Track rollers turn on fixed 20 mm axles, in water and grit. A rubber lip seal in each end of the roller needs something to run on, and the frame needs something to clamp the bearing against. This part does both. Distances count outward from the bearing's outer face.

- The seal (25 × 47 × 7 mm) sits in the turning roller from 5 to 12 mm.
- The roller's bore is 47 mm, and its end face lies at 16 mm.
- The fixed frame plate stands at 19 mm. A bolt in the axle's end draws it toward the bearing.
- The part stands still on the axle and may press only on the bearing's inner ring, which reaches to about 28.6 mm diameter.
- The roller with its axle must slip in between the frame plates before the bolts are tightened.
- Coarse grit should be kept from the lip.
- Needed: one hundred a year.

A lip with grit under it soon cuts a groove in soft steel, and in plain carbon steel rust would do the rest. Hence stainless 420, turned, hardened and ground on the 28 mm land. When the land wears, the sleeve is changed and the axle stays.

The land runs from the bearing to 13 mm, past the whole seal, with a tapered lead at its start. A 25 mm seal wants a lead that starts at 22.5 mm or less; from 24 mm, the edge can cut or fold the lip in fitting. But a start at 22.5 mm would leave hardly any face on the bearing's ring, whose rounded corner reaches to 22 mm or more. So the land is 28 mm, and the roller's designer is asked to change the seal to 28 × 47 × 7 mm, which sits in the same bore and place; the 25 mm seal must not go on this land. The lead grows from 25.5 mm to full size over 3.5 mm, 1.5 mm short of the seal, and the face at its start lies within the inner ring. Next comes a plug of 46 mm diameter, which leaves a gap of only 0.5 mm in the roller's bore. A flange of 52 mm follows, 0.8 mm off the roller's face. Grit has to turn two corners before it meets the lip.

The sleeve is 18.8 mm long, so 0.2 mm is free at the frame plate until the bolt draws it up. The bore of 20.05 mm slides onto the axle and is bonded there. At the bearing the sleeve is 25.5 mm across and touches the inner ring alone. Fillets of 0.6 mm relieve the steps.

The part in CadQuery (millimetres):

```python
"""Roller sleeve."""

import math
import cadquery as cq

LEAD_IN = 1
CLIP_IN = 16
HUB_GAP = 3
AXLE_PLAY = 0.4
SLEEVE_PLAY, SLEEVE_PLUG, SLEEVE_MAZE, SLEEVE_T, SLEEVE_LAP, SLEEVE_FILLET = 0.05, 3, 0.5, 2, 5, 0.6  # plug and flange make a labyrinth before the lip
SLEEVE_LEAD, SLEEVE_LEAD_L = 2.5, 3.5  # the lip's lead: how far under the land's diameter it starts, and its length
ROLLER = dict(bearing=(20, 47, 14), land=28)  # 6204


def half_section(outside, bore):
    """Section of a turned piece, from its outside and its bore, each as (diameter, z) with z rising."""
    return cq.Workplane("XZ").polyline([(d / 2, z) for d, z in [*outside, *bore[::-1]]]).close()


def broken(d, z0, z1, edge=LEAD_IN):
    """A diameter with both ends chamfered: an outside, or with a negative edge a bore."""
    return [(d - 2 * edge, z0), (d, z0 + abs(edge)), (d, z1 - abs(edge)), (d - 2 * edge, z1)]


def circles(part, d):
    """Its round edges of this diameter, from the lowest up."""
    return part.edges("%CIRCLE").filter(lambda edge: math.isclose(edge.radius(), d / 2)).sort(lambda edge: edge.Center().z).vals()


SLEEVE_L, SLEEVE_LAND_L = CLIP_IN + HUB_GAP - AXLE_PLAY / 2, CLIP_IN - SLEEVE_PLUG


def sleeve_outside(wheel):
    """From the bearing's inner ring to the cheek: lead for the lip, seal land, plug, flange."""
    land, bore = wheel["land"], wheel["bearing"][1]
    plug, flange = bore - 2 * SLEEVE_MAZE, bore + SLEEVE_LAP
    return [(land - SLEEVE_LEAD, 0), (land, SLEEVE_LEAD_L), (land, SLEEVE_LAND_L), (plug, SLEEVE_LAND_L), (plug, SLEEVE_L - SLEEVE_T), (flange, SLEEVE_L - SLEEVE_T), *broken(flange, 0, SLEEVE_L, 0.5)[2:]]


def sleeve_bore(wheel):
    return broken(wheel["bearing"][0] + SLEEVE_PLAY, 0, SLEEVE_L, -0.3)


wheel = ROLLER

part = half_section(sleeve_outside(wheel), sleeve_bore(wheel)).revolve(360, (0, 0), (0, 1))
corners = [circles(part, d)[-1] for d in (wheel["land"], wheel["bearing"][1] - 2 * SLEEVE_MAZE)]

result = part.newObject(corners).fillet(SLEEVE_FILLET)
```
